Six lagged pipes run above a gantry's bridge, on two uprights of two posts each. Design the post.

- It stands on a foot plate, which is the datum, and carries a head plate. The foot plate has a 10 mm hole under the middle of each post. The posts of a pair are 110 mm apart, centre to centre.
- The undersides of the lagged pipes lie 16 mm above the post's upper end. They must be at least 350 mm above the datum, because a slide's hoses cross beneath.
- Pipes, liquids and fittings weigh about 30 kg in all. In an emergency stop each post takes 72 N sideways, acting 73 mm above its upper end.
- Indoors, visible to the operator.
- 96 a year.

The load is light, and the post travels with the bridge, so thin square tube suits it: S235, 30 × 30 × 2 mm, sawn square and welded to both plates.

The hoses below set the least length at 350 − 16 = 334 mm. I choose 380, which puts the pipes 396 mm above the foot plate and leaves 46 mm for hoses that swing.

Taken as a free cantilever, the post sees 72 × (380 + 73) = 32,600 N·mm at its foot. The section modulus is about 1,810 mm³, so the stress is 18 N/mm². That leaves plenty for the pull of stiff hoses, which is hard to predict.

The tube has no holes of its own: the one in the foot plate lets the air out as the ends are welded shut.

CAD program (CadQuery, mm):

```python
"""Upright post."""

import cadquery as cq

WIDTH, HEIGHT, WALL, RADIUS, LENGTH = 30, 30, 2, 4, 380

outer = cq.Workplane("XY").rect(WIDTH, HEIGHT).extrude(LENGTH).edges("|Z").fillet(RADIUS)
inner = (
    cq.Workplane("XY")
    .rect(WIDTH - 2 * WALL, HEIGHT - 2 * WALL)
    .extrude(LENGTH)
    .edges("|Z")
    .fillet(RADIUS - WALL)
)

result = outer.cut(inner)
```
